- Link that turns freely about a robot's elbow and passes force from a rear rod to an upper rod, to keep the tool level.
- Datum: elbow axis, and the far face of a crossed-roller bearing on it, 250 × 310 × 25 mm. This part holds the outer ring.
- A 348 mm ring clamps the bearing from the far side, with eight M6 on 331.
- A fixed hub, 266 mm across, passes through on the near side.
- Rear rod's pin: 30 mm, 500 mm from the axis, 33° above level rearward. Its eye starts 6 mm beyond the far face, and its 90 mm head bears on this part's near side.
- Upper rod's pin: 30 mm, 465 mm from the axis, 41° above level forward. Its eye starts 44 mm to the near side of the datum face.
- Up to 5 kN in each rod. The rear rod's force acts 97 mm beyond the far face.
- Indoors; 300 a year.

The two rods run on opposite sides, and each eye needs running room. A plate 38 mm thick leaves 6 mm to both.

The rear rod also tries to tip its pin: 5 kN × (97 + 19) mm = 580 N m. Both pin holes therefore keep the full 38 mm, in raised bosses. Between them I take metal out. Pockets from the far side leave an 11 mm web, and hollow flanks run tangent from eye to hub.

Sand-cast A356 suits this open shape at 300 a year. Everything drafts one way, 2° outside and 3° in the pockets, so no core is needed for the horns.

The far face is milled flat, and the bearing seat is bored from it, 25 mm deep. A 2 mm relief inside 296 mm makes the seat touch the outer ring only. The 272 mm hole clears the hub by 3 mm all round. Eight M6 threads, 16 mm deep, take the clamp ring.

The model, in CadQuery:

```python
"""Coupler. The elbow axis is the y axis, with x to the rear, y to the far side and z up; the bearing's far face, the datum, lies at y = -147."""

import math
import cadquery as cq

UP = (0, 0, 1)
STOCK = 3  # machining stock on castings
LEAD = 0.8  # lead-in chamfer of seats and spigots
TURNED_PLAY = 0.07
REAR_HORN, REAR_HORN_ANGLE = 500, 33
FRONT_HORN, FRONT_HORN_ANGLE = 465, 139


def polar(r, angle, x=0, z=0):
    return x + r * math.cos(math.radians(angle)), z + r * math.sin(math.radians(angle))


REAR_PIN, FRONT_PIN = polar(REAR_HORN, REAR_HORN_ANGLE), polar(FRONT_HORN, FRONT_HORN_ANGLE)
RING_BEARING = (250, 310, 25)
COUPLER_Y, COUPLER_D, COUPLER_HOLE, COUPLER_DRAFT, COUPLER_WEB, BOSS_RISE = (-185, -147), 352, 272, 2, 11, 3
COUPLER_FLANKS = (380, 380, 610)  # hollow arcs from the front eye to the hub, on to the rear eye, and back
COUPLER_POCKETS = [
    [(178, 105, 10), (300, 178, 100), (358, 222, 10), (340, 268, 10), (250, 232, 300), (80, 194, 10)],
    [(-170, 112, 10), (-80, 196, 10), (-215, 246, 200), (-286, 286, 8), (-308, 240, 8), (-232, 178, 100)],
]
CLAMP_SCREWS = (331, 8, 6)
CLAMP_PITCH, CLAMP_DEPTH = 1, 16
ROD_EYE_D = 106
EYE_D = 90
ROD_BORE = 30
HORN_T = COUPLER_Y[1] - COUPLER_Y[0]


def back(depth=0):
    """A workplane at a depth below the datum face, looking into the metal."""
    return cq.Workplane("XZ", origin=(0, COUPLER_Y[1] - depth, 0))


def contour(work, points):
    """A wire through (u, v, corner radius); a radius shrinks to the room that it has."""
    spots, corners = [cq.Vector(u, v) for u, v, _ in points], []
    for k, p in enumerate(spots):
        a, b = spots[k - 1] - p, spots[(k + 1) % len(spots)] - p
        half = a.getAngle(b) / 2
        length = min(points[k][2] / math.tan(half), 0.49 * a.Length, 0.49 * b.Length)
        r, a, b = length * math.tan(half), a.normalized(), b.normalized()
        middle = p + (a + b).normalized() * (r / math.sin(half) - r)
        corners.append((p + a * length, middle, p + b * length))
    work = work.moveTo(corners[0][0].x, corners[0][0].y)
    for k, (start, middle, end) in enumerate(corners):
        if k:
            work = work.lineTo(start.x, start.y)
        work = work.threePointArc(middle, end)
    return work.close()


def webbed(work, circles, flanks):
    """A wire round circles (x, y, r), listed counter-clockwise, with a hollow tangent arc from each to the next."""
    arcs = []
    for (x, y, r), (u, v, s), big in zip(circles, circles[1:] + circles[:1], flanks):
        a, b = cq.Vector(x, y), cq.Vector(u, v)
        along = ((r + big) ** 2 - (s + big) ** 2 + (b - a).Length ** 2) / (2 * (b - a).Length)
        way = (b - a).normalized()
        centre = a + way * along + way.cross(cq.Vector(*UP)) * math.sqrt((r + big) ** 2 - along ** 2)
        p, q = a + (centre - a).normalized() * r, b + (centre - b).normalized() * s
        arcs.append((p, centre + ((p + q) * 0.5 - centre).normalized() * big, q))
    work = work.moveTo(arcs[0][0].x, arcs[0][0].y)
    for k, (_, middle, end) in enumerate(arcs):
        following = arcs[(k + 1) % len(arcs)][0]
        work = work.threePointArc(middle, end).tangentArcPoint(following, relative=False)
    return work.close()


def coupler_casting():
    face = HORN_T - BOSS_RISE
    eyes = [(*FRONT_PIN, EYE_D / 2 + 3), (0, 0, COUPLER_D / 2), (*REAR_PIN, ROD_EYE_D / 2 + 3)]
    horns = (
        webbed(back(-STOCK), eyes, COUPLER_FLANKS)
        .extrude(face + STOCK, taper=COUPLER_DRAFT)
        .faces("<Y").edges().fillet(5)
    )
    for pin, d in ((REAR_PIN, ROD_EYE_D - 10), (FRONT_PIN, 64)):
        horns = horns.union(back(face).moveTo(*pin).circle(d / 2).extrude(BOSS_RISE, taper=10))
    for pocket in COUPLER_POCKETS:
        horns = horns.cut(contour(back(-STOCK), pocket).extrude(face - COUPLER_WEB + STOCK, taper=3))
    return horns


def bearing_bore():
    """The ring bearing's seat, its relief and the hole through the hub."""
    seat, relief, hole = (RING_BEARING[1] + TURNED_PLAY) / 2, (RING_BEARING[1] - 14) / 2, COUPLER_HOLE / 2
    depth = RING_BEARING[2]
    return (
        cq.Workplane("XY", origin=(0, COUPLER_Y[1], 0))
        .polyline([
            (0, 0), (seat + LEAD, 0), (seat, -LEAD), (seat, -depth), (relief, -depth),
            (relief, -depth - 2), (hole, -depth - 2), (hole, -HORN_T), (0, -HORN_T),
        ])
        .close()
        .revolve(360, (0, 0), (0, 1))
    )


def clamp_holes():
    """Tapped holes, with the drill's point below the thread."""
    pcd, n, m = CLAMP_SCREWS
    core, deep = m - CLAMP_PITCH, CLAMP_DEPTH + 3 * CLAMP_PITCH
    hole = (
        cq.Workplane("XZ")
        .polyline([
            (0, 0), (m / 2, 0), (m / 2, CLAMP_DEPTH), (core / 2, CLAMP_DEPTH),
            (core / 2, deep), (0, deep + 0.3 * core),
        ])
        .close()
        .revolve(360, (0, 0), (0, 1))
        .val()
    )
    return back().polarArray(pcd / 2, 22.5, 360, n).eachpoint(lambda place: hole.moved(place), True)


part = (
    coupler_casting()
    .cut(back().center(35, 88).rect(930, 570).extrude(-STOCK - 0.5))
    .cut(bearing_bore())
    .cut(clamp_holes())
)

# reamed pin holes, countersunk on the near side at the rear and on the far side at the front
part = (
    part.copyWorkplane(back(HORN_T))
    .pushPoints([REAR_PIN])
    .cskHole(ROD_BORE, ROD_BORE + 1, 90)
)
part = (
    part.copyWorkplane(cq.Workplane("ZX", origin=(0, COUPLER_Y[1], 0)))
    .pushPoints([FRONT_PIN[::-1]])
    .cskHole(ROD_BORE, ROD_BORE + 1, 90)
)

result = part
```
